- Ends the turn of a quarter-turn lock on a filter panel, both when shut and when open, so that the user feels each position.
- Datum: the lock's axis, on the panel's inner face. When shut, the lock's cam points along +x; open, it points along -y.
- The cam is 15 mm wide with straight sides to 10.5 mm from the axis. It moves between 3.3 and 6.3 mm above the panel.
- A rubber ring 18 mm across lies round the axis under the cam.
- Neighbours: a shelf begins at x 11.5, a wall at y 20.5, a filter bag at x -24.
- The panel is 4 mm thick. M3 x 10 flush screws come through it from below.
- A coin applies up to 1 N m. Sea water. 400 a year.

The two end positions are a quarter turn apart, so one flat angle round the axis can stop both. It is cut by laser from 6 mm acetal sheet and tapped; a flat outline needs no tool, and acetal doesn't wear the cam.

- One arm's face lies at y 7.5 and meets the cam's side when shut. The other lies at x -7.5 and meets it when open.
- At 6 mm high the stop overlaps the cam by 2.7 mm. A 20 mm round cut clears the rubber ring and leaves about 3.9 mm of straight contact.
- At 1 N m and a lever of about 8.5 mm the arm takes 117 N, or 117 / (3.9 x 2.7) = 11 MPa.
- The arms are 11 mm wide and end 11 mm from the axis, just short of the shelf. Each has one M3 thread right through, so two screws keep the angle from turning.

The part in build123d (millimetres):

```python
"""Lock stop. An angle round the lock; the cam meets one arm when it is shut and the other a quarter turn back."""

from build123d import *

CAM_W = 15
LOCK_STOP_T, LOCK_STOP_ARM, LOCK_STOP_W, LOCK_STOP_ROOM, LOCK_STOP_SCREWS = 6, 11, 11, 10, [(5, 13.5), (-13.5, -5)]
PITCH = {2.5: 0.45, 3: 0.5, 4: 0.7, 5: 0.8}
DOWN = (Align.CENTER, Align.CENTER, Align.MAX)


def tapped(size, depth, through=False):
    """A tapped hole along -z from the present locations, with its tap drill two and a half pitches deeper."""
    core, deep = (size - PITCH[size]) / 2, depth + 2.5 * PITCH[size]
    Cylinder(size / 2, depth, align=DOWN, mode=Mode.SUBTRACT)
    if not through:
        add(Solid.revolve(Face(Wire.make_polygon([(0, 0, 0), (core, 0, 0), (core, 0, -deep), (0, 0, -deep - 0.6 * core)])), 360, Axis.Z), mode=Mode.SUBTRACT)


def lock_stop_outline():
    face, back, end = CAM_W / 2, CAM_W / 2 + LOCK_STOP_W, LOCK_STOP_ARM
    with BuildSketch() as sketch:
        Polygon((end, face), (end, back), (-back, back), (-back, -end), (-face, -end), (-face, 0), (0, face), align=None)
        fillet(sketch.vertices().filter_by(lambda v: max(-v.X, v.Y) > back - 1), 3)
        Circle(LOCK_STOP_ROOM, mode=Mode.SUBTRACT)
    return sketch.sketch


with BuildPart() as part:
    extrude(lock_stop_outline(), LOCK_STOP_T)
    with Locations(*[(*at, LOCK_STOP_T) for at in LOCK_STOP_SCREWS]):
        tapped(3, LOCK_STOP_T, through=True)

result = part.part
```
